Four of these carry a loading tray above the moving plate of a wafer stage, 400 a year in all. They stand at x ±30 and y ±28 mm from the stage's axis. The plate is steel, 6 mm thick, with an M5 thread through it at each place. The tray's underside lies 28 mm above the plate, and an M4 countersunk screw comes down through it, reaching 8 mm below that face. Between the posts a disc of 35 mm radius turns close above the plate and must not be touched. The worst load is a careless hand that presses down with 50 N on the loading slide, 227 mm from the axis in x. The room is clean and dry.

The hand's 50 N tips the tray over the nearer pair of posts and pulls on the far pair with 50 x (227 − 30)/60 = 164 N, or 82 N a post. Even the stud's 3.9 mm relief carries that at 7 MPa, so room and height decide the shape.

A post's centre is 41 mm from the axis, 6 mm outside the turning disc. Round bar of 8 mm leaves 2 mm of air and still has 2 mm of wall round an M4 thread. Drawn stainless bar already has that diameter and needs no coating, so the post is sawn to length and only its ends are worked.

One end gets an M5 stud 6 mm long, which fills the plate's thread without standing out below. The shoulder above it seats on the plate. The other end is tapped M4, 10.5 mm deep, so the screw can't bottom. The 28 mm between shoulder and top must agree on all four, or the tray is bent as it is screwed down.

The part in CadQuery (millimetres):

```python
"""Tray post, drawn about its own axis: its shoulder is at z = 0 and the stud points down.

X_PLATE and TRAY_Z are the plate's and the tray's heights above the bench.
"""

import math
import cadquery as cq

X_PLATE = (102, 108)
TRAY_Z = (136, 144)
PITCH = {2: 0.4, 3: 0.5, 4: 0.7, 5: 0.8, 6: 1, 8: 1.25, 10: 1.5}


def turned(*profile):
    """A profile of (diameter, z), revolved about Z."""
    points = [(d / 2, z) for d, z in profile]
    return cq.Workplane("XZ").polyline(points).close().revolve(360, (0, 0), (0, 1))


def stud(d, pitch, tip, shoulder):
    """The profile of a male thread, from its chamfered tip to the relief under its shoulder."""
    step, root = math.copysign(pitch, shoulder - tip), d - 1.4 * pitch
    return [(root, tip), (d, tip + 0.7 * step), (d, shoulder - 2 * step), (root, shoulder - 2 * step), (root, shoulder)]


height = TRAY_Z[0] - X_PLATE[1]
post = (
    turned((0, -6), *stud(5, PITCH[5], -6, 0), (8, 0), (8, height), (0, height))
    .faces(">Z")
    .workplane()
    .hole(4, 10.5)
)

result = post
```
